A school microscope stands on this part, which covers its lamp electrics. Millimetres from the optical axis at bench level: x right, y back, z up.

- Seat the 38 mm wide arm at z 59, y 58 to 112; its M5 threads lie at (±13, 73), (0, 106).
- Stop the focus slide at z 59, y 50 to 66.
- Carry the lamp housing by its M38 x 1 thread above z 59.
- Hold the LED board's top at z 52, holes (0, ±21), and the dimmer board's at z 16, holes (38, 38), (52, 86).
- Expose a 36 mm thumbwheel at (54, 62), z 25.5 to 31.
- Close on a tray at z 16, screws (±56, -42), (±56, 104), rear panel 94 wide up to z 37.
- Take hand-rest pegs, 4 mm, at (±48, -20), (±48, 94).
- Vent above the tray's slots, x ±12, y 28 to 50.
- Bear 3.4 kg and a 10 N hand.
- 20,000 a year.

The part is a platform for the arm, a lid over the electrics and a mount for the lamp. I die-cast it in A380 as one shell open below, so that the core draws straight off the screw posts. Walls are 2.5 mm. The roof under the arm is 4 mm, because three M5 screws clamp through it, and its flat top also ends the slide's fall.

The lamp's spigot is 4.5 mm high. It is cast oversize, then turned to 38 mm and threaded, since a drafted casting can't carry the thread. Its bore is 32.5 mm at the top and widens downward with the core.

The thumbwheel's window lies across the draw and needs a slide in the mould. At the wall's inner face the wheel is about 24 mm across, so the window is 28 mm long. Four vents, about 2.5 mm wide at the top, stand straight above the tray's slots, so spilt liquid falls through.

The part in build123d (millimetres):

```python
"""Base."""

from collections import namedtuple
from functools import cache
from math import radians, tan
from build123d import *

Z = Vector(0, 0, 1)
CUT, KEEP = Mode.SUBTRACT, Mode.INTERSECT
Drill = namedtuple("Drill", "at way d depth kind sink", defaults=("", 0))  # kind: "tap" or "ream"
Thread = namedtuple("Thread", "male d pitch start end")
Turned = namedtuple("Turned", "start outer inner threads knurls", defaults=((), (), ()))  # threads and hidden knurls are cut, but drawn smooth
PITCH = {2: 0.4, 2.5: 0.45, 3: 0.5, 4: 0.7, 5: 0.8, 20: 0.75, 25: 0.75}
STOCK = 0.5
WALL = 2.5
BASE_W, BASE_FRONT, BASE_REAR, BASE_R = 70, -59, 121, 10  # half width
SPINE_W, SPINE_FRONT = 30, -70
BASE_Z = 16
PLINTH_Z = 59
DECK = [(-80, 26), (68, 40), (130, 40)]  # y, z
SPINE = [(-80, 43), (-36, 44, 100), (68, 55, 100), (130, 55)]
FEET = [(x, y) for x in (-56, 56) for y in (-42, 104)]
PEG_X, PEG_YS = 48, (-20, 94)
PANEL_W = 47
PANEL_TOP = 37
WHEEL = (54, 62)
WHEEL_Z = 25.5
WHEEL_H = 5.5
LED_Z = 52
DIMMER_POSTS = [(38, 38), (52, 86)]
LED_POSTS = [(0, -21), (0, 21)]
LAMP_SPIGOT = 38
LAMP_BORE = 32.5
SPIGOT_H = 4.5
RUN_OUT = 1.5
LAMP_THREAD = Thread(True, LAMP_SPIGOT, 1, PLINTH_Z + RUN_OUT, PLINTH_Z + SPIGOT_H)  # the lamp housing unscrews, so that the microscope's condenser above it can be taken out downward
VENTS = [(x - 1.6, x + 1.6, 28, 50) for x in (-10.5, -3.5, 3.5, 10.5)]


def on(hole, sunk=0):
    """The place of a screw in a hole."""
    return Plane(Vector(hole.at) + hole.way * sunk, z_dir=-hole.way).location


FOOT_TAPS = [Drill((x, y, BASE_Z), Z, 3, 10, "tap") for x, y in FEET]
BOARD_TAPS = [Drill((x, y, BASE_Z), Z, 3, 6, "tap") for x, y in DIMMER_POSTS] + [Drill((x, y, LED_Z), Z, 3, 8.5, "tap") for x, y in LED_POSTS]
ARM_BOLTS = [Drill((x, y, PLINTH_Z - 4), Z, 5.5, 5) for x, y in ((-13, 73), (13, 73), (0, 106))]
BASE_HOLES = FOOT_TAPS + BOARD_TAPS + ARM_BOLTS


def outline(points):
    """A face within corners (u, v) or rounded corners (u, v, radius)."""
    with BuildSketch() as sketch:
        turning = sum(a[0] * b[1] - a[1] * b[0] for a, b in zip(points, points[1:] + points[:1]))
        Polygon(*[p[:2] for p in (points if turning > 0 else points[::-1])], align=None)
        for u, v, r in (p for p in points if len(p) == 3 and p[2]):
            fillet(sketch.vertices().sort_by_distance((u, v, 0))[0], r)
    return sketch.face()


def prism(points, start, end, plane=Plane.XY, draft=0):
    """An outline extruded from start to end; it narrows by draft."""
    with BuildPart() as part:
        with BuildSketch():
            add(outline(points))
        extrude(amount=abs(end - start), taper=draft)
    return (part.part if end > start else part.part.mirror(Plane.XY)).moved(plane.offset(start).location)


def block(u0, u1, v0, v1, start, end, r=0, draft=0, plane=Plane.XY):
    if draft < 0:  # it widens
        g = -abs(end - start) * tan(radians(draft))
        return block(u0 - g, u1 + g, v0 - g, v1 + g, end, start, r and r + g, -draft, plane)
    return prism([(u0, v0, r), (u1, v0, r), (u1, v1, r), (u0, v1, r)], start, end, plane, draft)


def revolved(points):
    with BuildPart() as part:
        with BuildSketch(Plane.XZ):
            add(outline(points))
        revolve(axis=Axis.Z)
    return part.part


def rod(d, start, end, at=(0, 0), draft=0):
    """A cylinder along z, or a cone that narrows from start by draft."""
    return revolved([(0, start), (d / 2, start), (d / 2 - abs(end - start) * tan(radians(draft)), end), (0, end)]).moved(Pos(*at))


def contour(start, steps):
    """Steps of a turned piece as points (radius, z)."""
    points = []
    for *d, z in steps:
        points += [(d[0] / 2, start), (d[-1] / 2, z)]
        start = z
    return list(dict.fromkeys(points))


def drill(holes):
    cuts = []
    for h in holes:
        pitch = PITCH[h.d] if h.kind == "tap" else 0
        r, deep = (h.d - pitch) / 2, h.depth + 2 * pitch
        mouth = [(h.sink / 2, 1), (h.sink / 2, 0), (r, r - h.sink / 2)] if h.sink else [(h.d / 2, h.d / 5)]
        points = [(0, mouth[0][1]), *mouth, (h.d / 2, -h.depth), (r, -h.depth), (r, -deep), (0, -deep - 0.6 * r)]
        cuts.append(revolved(list(dict.fromkeys(points))).moved(on(h)))
    if cuts:
        add(cuts, mode=CUT)


def make_turned(sizes, holes=()):
    outer = contour(sizes.start, sizes.outer)
    with BuildPart() as part:
        add(revolved(outer + contour(sizes.start, sizes.inner or [(0, outer[-1][1])])[::-1]))
        drill(holes)
    return part.part


def make_ring(bore, d, h):
    return make_turned(Turned(0, [(d, h)], [(bore, h)]))


def under(line, lift=0):
    """The room below a side line (y, z)."""
    return prism([(line[0][0], 0), *[(y, z + lift, *r) for y, z, *r in line], (line[-1][0], 0)], -100, 100, Plane.YZ)


def plan(inset, end, draft):
    """The base's outline from its rim to the height end: the wide body and the spine."""
    return [block(inset - w, w - inset, front + inset, BASE_REAR - inset, BASE_Z, end, max(r - inset, 1.5), draft)
            for w, front, r in ((BASE_W, BASE_FRONT, BASE_R), (SPINE_W, SPINE_FRONT, 6))]


def capped(solid, line, lift, r):
    """A solid cut off at a side line, with that edge rounded."""
    with BuildPart() as part:
        add(solid)
        add(under(line, lift), mode=KEEP)
        top = [e for f in part.faces() if f.normal_at().Z > 0.9 for e in f.edges()]
        if r:
            fillet([e for e in top if top.count(e) == 1], r)
    return part.part


@cache
def base_form(inset):
    body, spine = plan(inset, PLINTH_Z, 1.5)
    with BuildPart() as plinth:
        for z, w, front, rear in ((40, 26, -38, 120), (PLINTH_Z + 1, 23.5, -30, 118.5)):
            with BuildSketch(Plane.XY.offset(z)), Locations((0, (front + rear) / 2)):
                RectangleRounded(2 * (w - inset), rear - front - 2 * inset, 6 - inset)
        loft()
    with BuildPart() as part:
        add(capped(body, DECK, -inset, 1.5 if inset else 0))
        add(capped(spine, SPINE, -inset, 1 if inset else 2))
        add(capped(plinth.part, [(-80, PLINTH_Z), (130, PLINTH_Z)], -1.6 * inset, 1))
    return part.part


def wheel_window():
    return block(WHEEL[1] - 14, WHEEL[1] + 14, WHEEL_Z - 1.3, WHEEL_Z + WHEEL_H + 1.3, BASE_W + 1, BASE_W - 5, 1, 3, Plane.YZ)


def lamp_hole():
    return rod(LAMP_BORE, LAMP_THREAD.end, PLINTH_Z - 4.5, draft=-3)


def base_casting():
    with BuildPart() as room:
        add(base_form(WALL))
        add([rod(8 - 1 * (h.at[2] > BASE_Z), h.at[2], PLINTH_Z, h.at[:2], -2) for h in FOOT_TAPS + BOARD_TAPS], mode=CUT)
    with BuildPart() as part:
        add(base_form(0))
        add(room.part, mode=CUT)
        add(block(-PANEL_W - 1.2, PANEL_W + 1.2, 112, 130, BASE_Z, PANEL_TOP + 0.5, draft=2), mode=CUT)
        add(wheel_window(), mode=CUT)
        add(rod(LAMP_SPIGOT + 2 * STOCK, PLINTH_Z, LAMP_THREAD.end, draft=3))
        add(lamp_hole(), mode=CUT)
        add([block(*vent, PLINTH_Z - 5, PLINTH_Z + 1, 1.2, 4) for vent in VENTS], mode=CUT)
        add([rod(5.2, 26, 41, (s * PEG_X, y), 2) for s in (-1, 1) for y in PEG_YS], mode=CUT)
    return part.part


with BuildPart() as part:
    add(base_casting())
    add(make_ring(LAMP_SPIGOT, 42, SPIGOT_H).moved(Pos(0, 0, PLINTH_Z)), mode=CUT)
    drill(BASE_HOLES)

result = part.part
```
